On the outside of a prosthetic arm's socket, a small circuit board needs a housing that keeps off knocks and sweaty hands, ten times a year. The board measures 32 by 40 mm and 1.6 thick, and from its centre it has screw holes at (-12.5, 8) and (12.5, -16.5), four plugs along the top edge between x = -14 and 14, one at the middle of the bottom edge, and two on the right edge at y = -8 and 7.5; the solder joints on its underside must touch nothing. A lid 2.5 mm thick closes the front and is held by two tapping screws, 2.2 by 13 mm, that pass through the board's holes, and the back is bonded to a flat on the socket, 21 by 22 mm, that spans x = -7 to 14 and y = -6 to 16.

The leads leave on three sides and the loads are slight, so I print the box in nylon powder, where openings and posts cost nothing extra. It is 36 by 44 mm and 11 deep, with 1.5 mm walls and rounded corners.

A step inside the wall carries the board's edge at a height of 6 mm. That leaves 4.5 mm of air under the solder joints and 0.5 mm of play round the board. Two posts of 5.4 mm stand under the screw holes with 1.7 mm pilots, so the same two screws hold lid and board. The pilots run right through the back. From the lid's face, at 13.5 mm, a 13 mm screw reaches 5.5 mm into its post and ends 0.5 mm inside the back; a pilot closed by 0.8 mm of nylon would leave it only 12.7 mm, and stop the tip 0.3 mm before the head clamps the lid. Both pilots come out beside the flat on the socket, more than 4 mm clear of it, so they take nothing from the bond. The plug openings run up to the rim as open notches, which the lid closes from above, and the leads plug in through them from outside.

CAD program (CadQuery, mm):

```python
"""Interface box."""

import cadquery as cq

BOX = (36, 44, 11)
BOX_T = 1.5
BOX_BOARD_Z = 6
INTERFACE_HOLES = ((-12.5, 8), (12.5, -16.5))


def block(w, h, z, r):
    """A box from z up to the rim, with its upright edges rounded."""
    return (
        cq.Workplane("XY", origin=(0, 0, z))
        .rect(w, h)
        .extrude(deep - z)
        .edges("|Z")
        .fillet(r)
    )


def holes(z, d, depth):
    return cq.Workplane("XY", origin=(0, 0, z)).pushPoints(INTERFACE_HOLES).circle(d / 2).extrude(depth)


def plug(x, y):
    """An opening between pairs of limits, from above the board up to the rim."""
    z = BOX_BOARD_Z + 1
    return (
        cq.Workplane("XY", origin=(x[0], y[0], z))
        .box(x[1] - x[0], y[1] - y[0], deep - z, centered=False)
    )


w, h, deep = BOX
box = (
    block(w, h, 0, 4)
    .cut(block(w - 2 * BOX_T, h - 2 * BOX_T, BOX_BOARD_Z, 2.5))
    .cut(block(w - 4 * BOX_T, h - 4 * BOX_T, BOX_T, 2.5))
    .union(holes(1, 5.4, BOX_BOARD_Z - 1))
    .cut(holes(0, 1.7, BOX_BOARD_Z))  # right through, so that the screws' tips meet no floor
    .cut(plug((-14, 14), (0, h)))
    .cut(plug((-5, 5), (-h, 0)))
    .cut(plug((0, w), (-12, -4)))
    .cut(plug((0, w), (2, 13)))
)

result = box
```
